We need the pivot pin that joins a levelling rod to the elbow plate of a palletizing robot.

Start at the rod's end and measure along the pin. From 0 to 14 mm sits the inner ring of a spherical bearing, bore 17 mm. A spacer follows to 19 mm, then the plate's boss, bored 17 mm, to 99 mm. Beyond it come a thick washer of 6 mm and an M12 lock nut 14.4 mm high, which must clamp the whole stack. Behind the bearing the rod's eye is closed: there is a recess 25 mm across and 3.5 mm deep, and no tool can get in.

The rod pulls or pushes with up to 2 kN at the middle of the bearing. The nut has to come off on site with hand tools. 300 a year.

The rod's force acts 12 mm outside the boss: 2 kN × 12 mm = 24 N m, which on a 17 mm pin is 50 MPa. Strength is no problem, but the nut's clamping and the wear of repeated fitting speak for 42CrMo4. The pin is turned from bar and blackened.

A head 22 mm across and 3 mm thick fits the closed recess with 0.5 mm to spare, and bears on the bearing's inner ring. The shank is 16.99 mm, so it slides through ring, spacer and boss.

It ends at 97 mm, 2 mm inside the boss, so that the nut clamps the boss and not the pin's shoulder. The M12 thread runs on to 123 mm and stands 3.6 mm out of the nut. Since nobody can hold the head, a 5 mm hexagon socket in the thread's end keeps the pin from turning, while a ring spanner works the nut.

The part in FreeCAD (millimetres):

```python
"""Front pin."""

import math
import FreeCAD as App
import Part
from FreeCAD import Vector

LEAD = 0.5  # lead-in of bores and shaft ends

M12_D = 12

ROD_BEARING_BORE, ROD_BEARING_WIDTH = 17, 17.5  # 3203-2RS
BALL_WIDE = 14
OPEN_EYE_LIP = 3  # from the eye's near face: the lip that the outer ring stops on
OPEN_EYE_GROOVE = OPEN_EYE_LIP + ROD_BEARING_WIDTH
SPACER_D, SHORT_SPACER = 22, 5
FRONT_ROD_Z = 68.5
EYE_STACK = OPEN_EYE_GROOVE + SHORT_SPACER  # from a rod's near face to what clamps it
BALL_Z = EYE_STACK - SHORT_SPACER - BALL_WIDE  # and to the ball of its joint
PLATE_BOSS_FAR = 174


def broken(*points):
    """A turned profile through (r, z); a third number chamfers that corner."""
    line = []
    for before, (r, z, *edge), after in zip(points[-1:] + points, points, points[1:] + points):
        if not edge:
            line.append((r, z))
            continue
        for other in (before, after):
            run = math.hypot(other[0] - r, other[1] - z)
            line.append((r + (other[0] - r) * edge[0] / run, z + (other[1] - z) * edge[0] / run))
    return tuple(line)


def turned(points):
    """A body of revolution about Z."""
    outline = [Vector(r, 0, z) for r, z in points]
    face = Part.Face(Part.makePolygon(outline + outline[:1]))
    return face.revolve(Vector(0, 0, 0), Vector(0, 0, 1), 360)


def drilled(d, deep):
    """A blind hole that ends in the drill's point."""
    return turned(((0, 0), (d / 2, 0), (d / 2, -deep), (0, -deep - 0.3 * d)))


PIN_THREAD, PIN_RELIEF, PIN_SOCKET = 26, (9.4, 3.15), (5, 5)  # M12; a hexagon socket holds the pin while its nut is tightened

# A rod pin: head, the length that its nut clamps.
head_d, head, grip = SPACER_D, 3, PLATE_BOSS_FAR - FRONT_ROD_Z - BALL_Z


def pin_profile():
    r, shoulder = (ROD_BEARING_BORE - 0.01) / 2, grip - 2
    return broken((0, -head), (head_d / 2, -head, 1), (head_d / 2, 0, 0.5), (r, 0), (r, shoulder, LEAD),
                  (PIN_RELIEF[0] / 2, shoulder), (PIN_RELIEF[0] / 2, shoulder + PIN_RELIEF[1]),
                  (M12_D / 2, shoulder + PIN_RELIEF[1]), (M12_D / 2, shoulder + PIN_THREAD, 1.2), (0, shoulder + PIN_THREAD))


top = grip - 2 + PIN_THREAD

piece = turned(pin_profile())
piece = piece.cut(drilled(PIN_SOCKET[0], PIN_SOCKET[1] + 2).translated(Vector(0, 0, top)))

corner_r = PIN_SOCKET[0] / 2 / math.cos(math.pi / 6)
corners = [Vector(corner_r * math.cos(i * math.pi / 3), corner_r * math.sin(i * math.pi / 3), top) for i in range(6)]
hexagon = Part.Face(Part.makePolygon(corners + corners[:1]))
piece = piece.cut(hexagon.extrude(Vector(0, 0, -PIN_SOCKET[1])))

result = piece.removeSplitter()
Part.show(result)
```
